- What it does: stands fixed in the middle of a coolant socket, seals the valve when shut, and holds the plug's poppet open when mated.
- Positions are in mm behind its front face.
- Valve sleeve: bore 5.5 with a 1 mm lead-in at 15 degrees, 12.92 long, flush with the face when shut. It retreats 11 in use and must be stopped at 11.5. The stem's O-ring (2.8 x 1.5) may be uncovered only after 1.65 of that travel.
- Plug: a 5.5 bore lip passes over the head; its back edge, opened to 6.0, rests 5.2 or more behind the face.
- Spring: 7.4 inside, 9.4 outside, rear end at 29.42, up to 41 N.
- Seat: body bore 11, with a step to 10 at 29.3; a retaining ring, 9.8 inside, at 30.42.
- Coolant flows along it and out at the rear: at least 19.6 mm² everywhere.
- Pull forward: 48 N at 20 bar, 119 N at 50 bar. Water-glycol; light.
- 5,000 a year.

Head, rod, ribs and base are one piece of 6061-T6, hard anodised, so nothing can come loose in the flow.

The 5.38 mm head is 4 mm long. Its groove, 2.9 mm across, centres the O-ring 2.65 mm back, so the sleeve's lead-in frees it at about 2.4 mm, safely after 1.65. A steep cone behind the head opens the way quickly to a 2.1 mm rod, which leaves 20.3 mm² in the sleeve's bore. At 119 N the rod carries 34 MPa.

Ribs 7 mm across start at 24.42 mm, where they stop the sleeve, and they also guide the spring. The base is 10.88 mm across and 1 mm thick, between the step and the retaining ring. Three round-ended windows, 2.8 mm wide, run through ribs and base; about 26 mm² stays clear of the spring's last coil.

The windows are milled first, in the solid blank. Turning then runs from the base toward the chuck, which keeps the thin rod supported.

The model, in CadQuery:

```python
"""Stem."""

import math
import cadquery as cq

EDGE = 0.2  # small chamfers
COAT = 0.03  # hard anodising, on every face; half of it grows outward
FIT = 0.06 + 2 * COAT  # play of sliding fits before anodising
SEAL_GROOVE_W = 2.1  # for the stem ring
SNAP_RING = 11.6, 0.89, 0.38  # series VHM-11, behind the stem
FACE_Z = 1.5
SEAT_D = 11
SNAP_GROOVE_Z, SNAP_GROOVE_W = 31.8, 0.5
SNAP_Z = SNAP_GROOVE_Z + SNAP_GROOVE_W - SNAP_RING[2]
WIRE = 1
SPRING_D = 9.4
SPRING_PLAY = 0.4
GUIDE_D = SPRING_D - 2 * WIRE - SPRING_PLAY  # of the ribs inside the spring
VALVE_BORE = 5.5
HEAD_L, HEAD_ANGLE, ROD_D = 4, 60, 2.1
STEM_GROOVE_D, STEM_GROOVE_Z = 2.9, 1.6  # this ring is uncovered only after 1.65 of the valve sleeve's travel
RIB_L = 5  # the ribs guide the spring and stop the valve sleeve
BASE_T = 1  # the spring holds the base square against the snap ring
WINDOWS, WINDOW_R, WINDOW_W, WINDOW_ARC = 3, 2.7, 2.8, 32
HEAD_D, BASE_D = VALVE_BORE - FIT, SEAT_D - FIT
ROD_Z = HEAD_L + (HEAD_D - ROD_D) / 2 / math.tan(math.radians(HEAD_ANGLE))
STEM_L = SNAP_Z - FACE_Z
BASE_Z = STEM_L - BASE_T
RIB_Z = BASE_Z - RIB_L


def turned(*corners):
    """Revolves a half section of (diameter, z) corners."""
    section = cq.Workplane("XZ").polyline([(d / 2, z) for d, z in corners]).close()
    return section.revolve(360, (0, 0), (0, 1))


def groove(inner, outer, z, width):
    return turned((inner, z), (outer, z), (outer, z + width), (inner, z + width))


def polar(radius, angle):
    return radius * math.cos(math.radians(angle)), radius * math.sin(math.radians(angle))


stem = turned((0, 0), (HEAD_D - 2 * EDGE, 0), (HEAD_D, EDGE), (HEAD_D, HEAD_L), (ROD_D, ROD_Z), (ROD_D, RIB_Z),
              (GUIDE_D, RIB_Z), (GUIDE_D, BASE_Z), (BASE_D - 2 * EDGE, BASE_Z), (BASE_D, BASE_Z + EDGE),
              (BASE_D, STEM_L), (0, STEM_L))
stem = stem.cut(groove(STEM_GROOVE_D, BASE_D, STEM_GROOVE_Z, SEAL_GROOVE_W))

# curved slot with round ends
r_in, r_out = WINDOW_R - WINDOW_W / 2, WINDOW_R + WINDOW_W / 2
window = (
    cq.Workplane("XY", origin=(0, 0, RIB_Z))
    .moveTo(*polar(r_in, -WINDOW_ARC / 2))
    .threePointArc((r_in, 0), polar(r_in, WINDOW_ARC / 2))
    .tangentArcPoint(polar(r_out, WINDOW_ARC / 2), relative=False)
    .threePointArc((r_out, 0), polar(r_out, -WINDOW_ARC / 2))
    .tangentArcPoint(polar(r_in, -WINDOW_ARC / 2), relative=False)
    .close()
    .extrude(RIB_L + BASE_T)
)
for i in range(WINDOWS):
    stem = stem.cut(window.rotate((0, 0, 0), (0, 0, 1), i * 360 / WINDOWS))

result = stem
```
